- First bone of a robot finger, driven at the knuckle and carrying the second joint. Sixteen are needed a year.
- Datum: knuckle axis is z, x runs along the finger, z = 0 at the motor's output side.
- Motor body: z = −12 to 0, 5.5 mm ahead of the axis and 6 mm above and below. The finger curls 0 to 90° round it.
- Drive: a slipping hub in a Ø7 tolerance ring, z = 0.5 to 4.5.
- Behind the motor: a 2 mm support cheek on the face z = −12.1, held by two M2 screws at x = 14 and 24.
- Second joint at x = 42: bush Ø6 × 10, z = −11 to −1, between clevis arms of 5 mm radius. The arm behind, z = −15 to −11.1, also has a lever, which swings back to x = 33.8 at full curl.
- A fixed roof at y = −6, reaching to x = 13, stops the straight finger.
- Loads: 0.4 Nm curling, 20 N sideways 82 mm from the knuckle.

The link must straddle its motor without touching it as it turns. The motor's front corner swings at √(5.5² + 6²) = 8.1 mm, so the solid body starts at x = 10. Only a 4 mm cheek runs back to the axis on the drive side. The other side is left as a flat, threaded face for the support cheek.

Milled 6061-T6 keeps the finger light and takes accurate bores. The drive cheek has a 5 mm radius, which leaves 1.5 mm round the tolerance ring.

Toward the second joint the body narrows to a tongue 10 mm wide that fills the length of the bush, with 2 mm of metal round it. A sideways knock bends the tongue at the bush: 20 N × 40 mm on 67 mm³ is 12 MPa.

A pad from x = 10 to 13 stands 1 mm above the body and meets the roof, so the finger has a definite straight position for homing.

CAD program (CadQuery, mm):

```python
"""Proximal link."""

import math
import cadquery as cq

GEARMOTOR_W = 12
PLAY = 0.1
CLUTCH_BORE = 7
STOP_FROM, STOP_TO = 10, 13  # where the straight finger meets the fixed roof, against which it homes gently
PHALANX = 42
CHEEK_Z = 0.5
CHEEK_T = 4
BUSH = (3, 6, 10)
CLEVIS_ROOT = 8
PITCH = {2: 0.4, 2.5: 0.45, 3: 0.5, 4: 0.7, 5: 0.8, 6: 1.0, 8: 1.25, 10: 1.5, 16: 1.5}
LEAD_IN = 0.3

HUB_R = 5
BUSH_Z = [(-BUSH[2] - GEARMOTOR_W) / 2, (BUSH[2] - GEARMOTOR_W) / 2]
FAR_CHEEK_Z = -GEARMOTOR_W - PLAY
KNUCKLE_CHEEK_SCREWS = [(14, 0), (24, 0)]

step, stop = PHALANX - CLEVIS_ROOT - 2, -GEARMOTOR_W / 2
hollow_r = 4
hollow = (STOP_TO + 4, -HUB_R - hollow_r)


def back(z):
    """The outline from the stop, through the hollow, to the top of the step."""
    dx, dy = hollow[0] - STOP_TO, hollow[1] - stop
    slope = math.atan2(dy, dx) + math.asin(hollow_r / math.hypot(dx, dy))
    return (
        cq.Workplane("XY", origin=(0, 0, z))
        .moveTo(STOP_FROM, stop)
        .lineTo(STOP_TO, stop)
        .lineTo(hollow[0] - hollow_r * math.sin(slope), hollow[1] + hollow_r * math.cos(slope))
        .tangentArcPoint((hollow[0], -HUB_R), relative=False)
        .lineTo(step, -HUB_R)
        .lineTo(step, HUB_R)
    )


# cheek, tangent to the hub, with the bore for a clutch
hub_slope = math.atan2(stop, STOP_FROM) + math.asin(HUB_R / math.hypot(STOP_FROM, stop))
cheek = (
    back(CHEEK_Z)
    .lineTo(0, HUB_R)
    .threePointArc((-HUB_R, 0), (HUB_R * math.sin(hub_slope), -HUB_R * math.cos(hub_slope)))
    .close()
    .extrude(CHEEK_T)
    .faces(">Z")
    .workplane(origin=(0, 0, 0))
    .hole(CLUTCH_BORE)
)

# body, with the threads for the second cheek: the core is drilled three pitches further
body = (
    back(FAR_CHEEK_Z)
    .lineTo(STOP_FROM, HUB_R)
    .close()
    .extrude(CHEEK_Z - FAR_CHEEK_Z)
    .faces("<Z")
    .workplane(origin=(0, 0, 0))
    .pushPoints(KNUCKLE_CHEEK_SCREWS)
    .cboreHole(2 - PITCH[2], 2, 5, 5 + 3 * PITCH[2])
)

# knuckle, with the bush's seat and its lead-in
knuckle = (
    cq.Workplane("XY", origin=(0, 0, BUSH_Z[0]))
    .moveTo(step, -HUB_R)
    .lineTo(PHALANX, -HUB_R)
    .threePointArc((PHALANX + HUB_R, 0), (PHALANX, HUB_R))
    .lineTo(step, HUB_R)
    .close()
    .extrude(BUSH[2])
    .faces("<Z")
    .workplane(origin=(PHALANX, 0, 0))
    .cskHole(BUSH[1], BUSH[1] + 2 * LEAD_IN, 90)
)

result = body.union(cheek).union(knuckle)
```
